- Carries a servomotor's rotor and is its output; 9,000 rpm, 3.7 Nm peak, 250 N sideways at the middle of its output end.
- Positions run rearward from the motor's flange face, in mm.
- −20 to 0: output end 9 k6, key 3 × 3 × 14, M3 centre hole after DIN 332.
- 0 to 12: pressed-on seal ring, 12 bore.
- 12 to 22: bearing, 12 bore.
- 29.5 to 70.5: balance disc, rotor core (32 to 68) and second disc, pressed on from the rear. The core's bore is 15.92 over narrow lands that yield, with a flat 7.57 from the axis; the discs' bores are 15.98.
- 77.5 to 104.5: a fixed tube, 17.4 bore, surrounds the shaft.
- 110 to 118: bearing, 12 bore, held axially on the shaft.
- 122: mouth of the encoder's taper, 8 across, 1:3, drawn in by a central M3 screw.
- 20,000 a year.

Everything that must run true sits on this one piece, so it is turned from C45 bar and its seats are ground between centres. The rear centre then gives way to the taper, which is ground while the shaft runs on its finished bearing seats.

The stress is modest. Counting only 7.2 mm under the keyway, peak torque and side pull together give about 100 MPa.

Diameters fall from an 18 mm collar toward both ends, so each part slides on from its own side. The front bearing and the first balance disc stop against the collar. The core's seat is 16.02 mm, 0.1 mm over the lands. A 2 mm cone leads up to it and presses the lands back without shaving them. A flat at 7.55 mm clocks the core and backs up the press fit.

The 15 mm tail clears the fixed tube by 1.2 mm and ends in the shoulder for the rear bearing, with a circlip groove behind the bearing. The taper is 7.5 mm deep, with the M3 thread below it.

CAD program (CadQuery, mm):

```python
"""Shaft."""

import math
import cadquery as cq

LEAD = 0.5
SEAM = 0.3
M3 = (3, 0.5, 3.4)
DRILL_PAST = 1  # a tap drill goes this far beyond the thread
END_D, END_L, END_FIT = 9, 20, 0.01  # drawn at the upper limit of k6
KEY_W, KEY_L, KEYWAY_H, KEY_FIT = 3, 14, 1.8, 0.02  # keyway 3 P9
CENTRE_THREAD, CENTRE_SINK = 9, 5.3
COLLAR_D, CORE_SEAT_D, SEAT_OVERSIZE, TAIL_D, SHAFT_L = 18, 16, 0.02, 15, 122
TAPER_D, TAPER_L, TAPER, TAPER_THREAD = 8, 7.5, 1 / 3, 15  # encoder taper 1:3
BEARING_FIT = 0.01
CORE_LEAD = 2  # the cone from the tail up to the core's seat, which presses the sheets' lands back without shaving them
DRIVE_FLAT = 7.55
SEAL_RACE = (12, 15, 12)  # a hardened ring on the shaft, on which the seal runs
FRONT_BEARING, FRONT_AT = (12, 32, 10), SEAL_RACE[2]  # 6201, pressed on from the front; its outer ring floats in the motor's housing
REAR_BEARING, REAR_AT = (12, 28, 8), 110  # 6001, fixed
SHAFT_CLIP = (11.5, 1, 1.1)
WEB_AT = REAR_AT + REAR_BEARING[2]
STACK_AT = 32
CORE_SHEET_T, CORE_SHEETS = 0.5, 72  # the rotor core is a stack of sheets
CORE_L = CORE_SHEETS * CORE_SHEET_T
CORE_END = STACK_AT + CORE_L
DISC_T = 2.5


def turned(corners):
    """Half a section (radius, z), revolved about Z."""
    return cq.Workplane("XZ").polyline(corners).close().revolve(360, (0, 0, 0), (0, 1, 0))


def ring(inner, outer, z0, z1):
    return turned([(inner / 2, z0), (outer / 2, z0), (outer / 2, z1), (inner / 2, z1)])


def tapped(screw, depth, sink=None, angle=90):
    """A tapped hole from z = 0 down, with its countersink and the point of its drill."""
    d, pitch, _ = screw
    core, mouth, end = (d - pitch) / 2, (sink or d + pitch) / 2, depth + DRILL_PAST
    return turned([(0, 0), (mouth, 0), (d / 2, (d / 2 - mouth) / math.tan(math.radians(angle / 2))), (d / 2, -depth),
                   (core, -depth), (core, -end), (0, -end - core / math.tan(math.radians(70)))])


def shaft_steps():
    """Diameter and rear end of each step of the shaft."""
    return [(END_D + END_FIT, 0), (FRONT_BEARING[0] + BEARING_FIT, FRONT_AT + FRONT_BEARING[2]), (COLLAR_D, STACK_AT - DISC_T),
            (CORE_SEAT_D + SEAT_OVERSIZE, CORE_END + DISC_T + LEAD + CORE_LEAD), (TAIL_D, REAR_AT), (REAR_BEARING[0] + BEARING_FIT, SHAFT_L)]


def shaft_outline(steps):
    """Corners (radius, z) from the front end to the rear end; every outer corner is chamfered, and a cone leads onto the core's seat."""
    corners, start = [], -END_L
    for k, (d, end) in enumerate(steps):
        before, after = steps[k - 1][0] if k else 0, steps[k + 1][0] if k + 1 < len(steps) else 0
        edge = LEAD if k in (0, len(steps) - 1) else SEAM
        corners += [(d / 2 - edge, start), (d / 2, start + edge)] if d > before else [(d / 2, start)]
        if after == TAIL_D:
            corners += [(d / 2, end - CORE_LEAD)]
        else:
            corners += [(d / 2, end - edge), (d / 2 - edge, end)] if d > after else [(d / 2, end)]
        start = end
    return corners


keyway = (
    cq.Workplane(cq.Plane(origin=(0, END_D / 2 - KEYWAY_H, -END_L / 2), xDir=(0, 0, 1), normal=(0, 1, 0)))
    .slot2D(KEY_L, KEY_W - KEY_FIT)
    .extrude(KEY_W)
)
drive_flat = (
    cq.Workplane("XY")
    .box(CORE_SEAT_D, CORE_SEAT_D, SHAFT_L, centered=(True, False, False))
    .translate((0, DRIVE_FLAT, STACK_AT))
)
centre = tapped(M3, CENTRE_THREAD, CENTRE_SINK, 60).rotate((0, 0, 0), (1, 0, 0), 180).translate((0, 0, -END_L))
taper = turned([(0, SHAFT_L - TAPER_L), ((TAPER_D - TAPER * TAPER_L) / 2, SHAFT_L - TAPER_L), (TAPER_D / 2, SHAFT_L), (0, SHAFT_L)])

shaft = (
    turned([(0, -END_L), *shaft_outline(shaft_steps()), (0, SHAFT_L)])
    .cut(ring(SHAFT_CLIP[0], COLLAR_D, WEB_AT, WEB_AT + SHAFT_CLIP[2]))
    .cut(keyway)
    .cut(drive_flat)
    .cut(centre)
    .cut(tapped(M3, TAPER_THREAD).translate((0, 0, SHAFT_L)))
    .cut(taper)
)

result = shaft
```
